This deck carries a chiller's tank, evaporator and electrics, 7 kg with water. Crate shocks reach 3 g. In mm, x runs from the centreline, y from the case front, z from the floor. Top face: z 348.

Front frame: face y 2.7, x ±137, z 337. Close its air opening between z 334 and the fan shroud's top, 328.3. Rear panel: face y 427.3, x 0 and ±137, z 357.

Posts below: x −139.2, y 95 and 139; x 139.2, y 240 and 284. Tank straps: x −127 and −37, y 31 and 265. Tank outlet, 40 across: (−117, 215). Evaporator bracket: x 26, y 302 and 322. Electrics: (22, 82), (138, 30), (22, 175), (138, 232).

Hoses up to 27 across rise at (25, 352), (−30, 381), (−82, 400). Cables: (35, 205). M4 earth stud for compressor, pump and fan, pointing down: (−75, 175). Lagged pipes enter sideways: x 138, y 320 and 375.

Side covers: x ±157.8. Yearly: 1,000.

The deck bears 7 × 3 × 9.81 = 206 N in a shock and must let hoses and pipes through. I make it from 2 mm DC01, laser-cut, bent and zinc-plated, with a 19 mm flange on all four edges for stiffness and fixing.

Sides and rear fold up. The front folds down to z 329, so it shuts the air opening above the shroud and leaves only a 0.7 mm gap.

The hoses share one opening of 172 × 80 mm. The pipes get a notch open at the right edge, where they come in. It interrupts the flange for 92 mm, just behind the right post. The tank's outlet drops through a 42 mm hole, 1 mm clear all round.

Straps and evaporator bracket screw into clinch nuts in 5.4 mm holes, so nobody has to hold a nut from below. The electrics stand on pressed-in standoffs in 7.1 mm holes. The earth stud is pressed into a 4 mm hole, flush on top, because the tank lies over it. Flange holes are 3.3 mm, for tapping screws.

The part in CadQuery (millimetres):

```python
"""Deck. Carries tank, evaporator and electrics"""

import cadquery as cq

BOTH = (-1, 1)
DEPTH = 430
SKIN, SHEET, PLATE = 1.2, 1.5, 2  # covers; frame, posts and straps; base, deck and tray
DECK_Z = 348
DECK_LEG = 19
PAN_HALF = 157.5
REAR_Y = DEPTH - SKIN
INNER_FRONT, INNER_REAR = SKIN + SHEET, REAR_Y - SHEET
HOSE_HOLE, HOSE_HOLE_AT, PIPE_NOTCH, PIPE_NOTCH_Y = (172, 80), (-42, 372), (70, 92), 348
WIDE_M4 = 5
CLINCH_HOLE = 5.4
STANDOFF = 7.1
PILOT = 3.3
GROMMET = 20
POST_YS = (117, 262)
PIPE_X = 138
EVAP_AT = (69, 300)
EVAP = (38, 73, 191)
EVAP_STUDS = (12, 35)
FOAM = 6
BRACKET_X = EVAP_AT[0] - EVAP[0] / 2 - FOAM
BRACKET_HOLE = 18
CLIP_H = 6.3
CLIP_STAND = 4
TANK_AT = (-82, 148)
TANK = (134, 196, 170)
STRAP_HOLE = 13
STRAPS_APART = 90
STRAP_L = TANK[1] + 2 * FOAM
BOSS = (28, 18)
PUMP_AT = (-95, 240)
PUMP_PORTS = 22
INLET_X = PUMP_AT[0] - PUMP_PORTS
TANK_OUT_Y = 215
GROMMET_AT = (35, 205)

FRONT_SCREWS = [(x, DECK_Z - 11) for x in (-137, 137)]
REAR_SCREWS = [(x, DECK_Z + 9) for x in (-137, 0, 137)]
POST_SCREWS = [(s * (PIPE_X - CLIP_H - CLIP_STAND + 11.5), y + t * 22) for s, y in zip(BOTH, POST_YS) for t in BOTH]
STRAP_SCREWS = [(TANK_AT[0] + s * STRAPS_APART / 2, TANK_AT[1] + t * (STRAP_L / 2 + STRAP_HOLE)) for s in BOTH for t in BOTH]
BRACKET_SCREWS = [(BRACKET_X - BRACKET_HOLE, EVAP_AT[1] + EVAP_STUDS[0] + s * 10) for s in BOTH]
TRAY_SCREWS = [(22, 82), (138, 30), (22, 175), (138, 232)]
DECK_NUTS = STRAP_SCREWS + BRACKET_SCREWS
EARTH_STUD = (-75, 175)
TANK_BOSS = (INLET_X, TANK_OUT_Y)


def holes(points, d):
    """Cutters for round holes through the deck sheet."""
    return cq.Workplane("XY", origin=(0, 0, DECK_Z)).pushPoints(points).circle(d / 2).extrude(-PLATE)


def opening(size, middle):
    """Cutter for a rounded opening through the deck and its flanges."""
    return cq.Workplane("XY").box(*size, 2 * DECK_LEG).edges("|Z").fillet(8).translate((*middle, DECK_Z))


def tray(x0, x1, y0, y1, t, legs):
    """A sheet with flanges at x0, x1, y0 and y1, bent at radius t; a negative leg folds down. The corners are relieved."""
    gap = 2 * t + 1
    xa, xb, ya, yb = x0 + gap, x1 - gap, y0 + gap, y1 - gap
    xm, ym = (xa + xb) / 2, (ya + yb) / 2
    part = cq.Workplane("XY", origin=(xm, ym, 0)).box(xb - xa, yb - ya, t, centered=(True, True, False))
    middles = ((x0, ym), (x1, ym), (xm, y0), (xm, y1))
    outs = ((-1, 0, 0), (1, 0, 0), (0, -1, 0), (0, 1, 0))
    lengths = (yb - ya, yb - ya, xb - xa, xb - xa)
    for leg, middle, out, length in zip(legs, middles, outs, lengths):
        normal = cq.Vector(*out).cross(cq.Vector(0, 0, 1 if leg > 0 else -1))
        plane = cq.Plane(origin=(*middle, t if leg < 0 else 0), xDir=out, normal=normal)
        flange = (
            cq.Workplane(plane)
            .moveTo(-gap, 0)
            .lineTo(-2 * t, 0)
            .tangentArcPoint((0, 2 * t), relative=False)
            .lineTo(0, abs(leg))
            .lineTo(-t, abs(leg))
            .lineTo(-t, 2 * t)
            .tangentArcPoint((-2 * t, t), relative=False)
            .lineTo(-gap, t)
            .close()
            .extrude(length / 2, both=True)
        )
        part = part.union(flange)
    return part


deck = (
    tray(-PAN_HALF, PAN_HALF, INNER_FRONT, INNER_REAR, PLATE, (DECK_LEG, DECK_LEG, -DECK_LEG, DECK_LEG))
    .translate((0, 0, DECK_Z - PLATE))
    .cut(opening(HOSE_HOLE, HOSE_HOLE_AT))
    .cut(opening(PIPE_NOTCH, (PAN_HALF, PIPE_NOTCH_Y)))
    .cut(cq.Workplane("XZ", origin=(0, INNER_FRONT, 0)).pushPoints(FRONT_SCREWS).circle(PILOT / 2).extrude(-PLATE))
    .cut(cq.Workplane("XZ", origin=(0, INNER_REAR, 0)).pushPoints(REAR_SCREWS).circle(PILOT / 2).extrude(PLATE))
    .cut(holes(DECK_NUTS, CLINCH_HOLE))
    .cut(holes(POST_SCREWS, WIDE_M4))
    .cut(holes(TRAY_SCREWS, STANDOFF))
    .cut(holes([EARTH_STUD], 4))
    .cut(holes([GROMMET_AT], GROMMET))
    .cut(holes([TANK_BOSS], BOSS[0] + 2 * FOAM + 2))
)

result = deck
```
